We need the plate that carries a screwdriving head along a beam. It runs inside the beam's channel, behind a fixed cover, and the head hangs outside.

Datum: the middle of the plate's inner face, x along the beam, y across, z outward. Four rail carriages lie under it, with M3 threads at x ±26 and ±46, y ±21.5 and ±46.5. A belt clamp, M3 threads at x ±4, y 16.26, and an end-stop striker, M4 threads at x ±8.5, y −19.8, also sit at z 0. The cover spans y ±40 from z 10 to 13; the channel's walls stand at y ±51. The head's back is at z 16, with M4 screws at x ±17, y ±45.5.

The head weighs 88 N with tooling, acting at most 124 mm out. End stops can push with 1.6 kN. Yearly number: 400.

The head can only be held through the two gaps beside the cover, so I use a plate with two ears. It is milled from 6061-T6 bar, ears and holes in one set-up, so the head's seats stay parallel to the rails.

The plate is 110 x 99 mm and 7 mm thick. Low button heads on the M3 screws then end at z 8.65, which clears the cover by 1.35 mm. The striker's two screws are countersunk.

Each ear is 8 mm thick in an 11 mm gap, 1.5 mm free on each side. The ears are 44 mm long: at x 22 they stop just short of the screw heads at x 26. Their M4 threads run the full 16 mm.

The head's 88 N acts 108 mm in front of the ears and makes 9.5 N m. Across ears 91 mm apart that is about 105 N, shared by two M4 screws. A hard stop adds up to 400 N across each of the four. At the same 108 mm its 1.6 kN also twists the head sideways, and pulls the two farther screws with up to about 2.2 kN each, which an M4 still holds.

The model, in build123d:

```python
"""X carriage."""

import math
from build123d import *

PITCH = {3: 0.5, 4: 0.7, 5: 0.8, 6: 1, 8: 1.25, 10: 1.5}
CLEARANCE = {3: 3.4, 4: 4.5, 5: 5.5, 6: 6.6, 8: 9}
COUNTERBORE = {3: 6.5, 4: 7.5, 5: 9.5, 8: 14}
TAP_DRILL = {3: 2.5, 4: 3.3, 5: 4.2, 6: 5, 8: 6.8, 10: 8.5}
SINK_D = 9  # ISO 10642 M4
SIDES = (-1, 1)
X, Y, Z = Vector(1, 0, 0), Vector(0, 1, 0), Vector(0, 0, 1)
CUT = Mode.SUBTRACT
TEETH = 24
BELT_PITCH = 3
PITCH_R = TEETH * BELT_PITCH / math.tau
BACK_R = PITCH_R + 0.8
CLAMP_T = 8
CLAMP_FIXINGS = [(x, BACK_R + CLAMP_T / 2) for x in (-4, 4)]
STRIKER_SCREW = 8.5
BLOCK = {12: (13, 3, 27, 45.4, 32.4, 20, 20, 3, 3.5), 15: (16, 4, 32, 42.1, 26.7, 20, 25, 3, 4), 20: (30, 4.6, 44, 77.5, 50.5, 36, 32, 5, 6)}
CHANNEL_W = 110
SEAT_H = 28
RAIL_Y = 34
EAR_Y = 45.5
EAR_T = 8
EAR_H = 60
X_BLOCK = 36
X_EAR_SCREW = 17
X_STRIKER_Y = -19.8


def either(half):
    return -half, half


def four(a, b):
    return [(i * a, j * b) for i in SIDES for j in SIDES]


def facing(point, way):
    """A place at a point, with its z along a way."""
    way = Vector(way)
    return Plane(point, x_dir=Y if abs(way.X) > 0.9 else X, z_dir=way).location


def across(axis, at):
    """The sketch plane square to an axis: (y, z) for X, (x, z) for Y, (x, y) for Z."""
    return {"X": Plane.YZ.offset(at), "Y": Plane.XZ.offset(-at), "Z": Plane.XY.offset(at)}[axis]


def oblong(u, v, r=0):
    return [(u[0], v[0], r), (u[1], v[0], r), (u[1], v[1], r), (u[0], v[1], r)]


def outline(corners):
    """A face through corners (u, v) or (u, v, radius)."""
    if sum(a[0] * b[1] - b[0] * a[1] for a, b in zip(corners, [*corners[1:], corners[0]])) < 0:
        corners = corners[::-1]
    with BuildSketch() as face:
        Polygon(*[p[:2] for p in corners], align=None)
        for radius in sorted({p[2] for p in corners if len(p) > 2 and p[2]}):
            fillet([face.vertices().sort_by_distance((*p[:2], 0))[0] for p in corners if p[2:] == (radius,)], radius)
    return face.sketch


def prism(axis, corners, span, mode=Mode.ADD):
    """Sketches an outline and extrudes it along an axis."""
    extrude(across(axis, span[0]) * outline(corners), amount=span[1] - span[0], dir={"X": X, "Y": Y, "Z": Z}[axis], mode=mode)


def block(x, y, z, mode=Mode.ADD):
    with Locations((sum(x) / 2, sum(y) / 2, sum(z) / 2)):
        Box(abs(x[1] - x[0]), abs(y[1] - y[0]), abs(z[1] - z[0]), mode=mode)


def bosses(points, way, d, length, mode=Mode.ADD):
    with Locations(*[facing(p, way) for p in points]):
        Cylinder(d / 2, length, align=(Align.CENTER, Align.CENTER, Align.MIN), mode=mode)


def holes(points, way, d, depth):
    bosses(points, way, d, depth, CUT)


def lead_in(points, way, d, size=0.5):
    with Locations(*[facing(p, way) for p in points]):
        Cone(d / 2 + size, d / 2, size, align=(Align.CENTER, Align.CENTER, Align.MIN), mode=CUT)


def tapped(points, way, m, depth, blind=False):
    holes(points, way, m, depth)
    if blind:
        holes(points, way, TAP_DRILL[m], depth + 3 * PITCH[m])


def clearance(points, way, m, depth, counterbore=0, countersunk=False):
    holes(points, way, CLEARANCE[m], depth)
    if counterbore:
        holes(points, way, COUNTERBORE[m], counterbore)
    if countersunk:
        lead_in(points, way, CLEARANCE[m], (SINK_D - CLEARANCE[m]) / 2)


def block_holes(size):
    return four(BLOCK[size][5] / 2, BLOCK[size][6] / 2)


X_CARRIAGE_Z, X_CARRIAGE_T = SEAT_H + BLOCK[15][0], 7
X_BLOCK_SCREWS = [(x + dx, y + dy) for x, y in four(X_BLOCK, RAIL_Y) for dx, dy in block_holes(15)]
X_STRIKER_SCREWS = [(x, X_STRIKER_Y, X_CARRIAGE_T) for x in either(STRIKER_SCREW)]

high = EAR_H - X_CARRIAGE_Z
with BuildPart() as carriage:
    prism("Z", oblong(either(CHANNEL_W / 2), either(EAR_Y + EAR_T / 2), 3), (0, X_CARRIAGE_T))
    for y in either(EAR_Y):
        block(either(X_EAR_SCREW + 5), (y - EAR_T / 2, y + EAR_T / 2), (0, high))
    clearance([(x, y, 0) for x, y in X_BLOCK_SCREWS + CLAMP_FIXINGS], Z, 3, X_CARRIAGE_T)
    clearance(X_STRIKER_SCREWS, -Z, 4, X_CARRIAGE_T, countersunk=True)
    tapped([(x, y, high) for x, y in four(X_EAR_SCREW, EAR_Y)], -Z, 4, high)

result = carriage.part
```
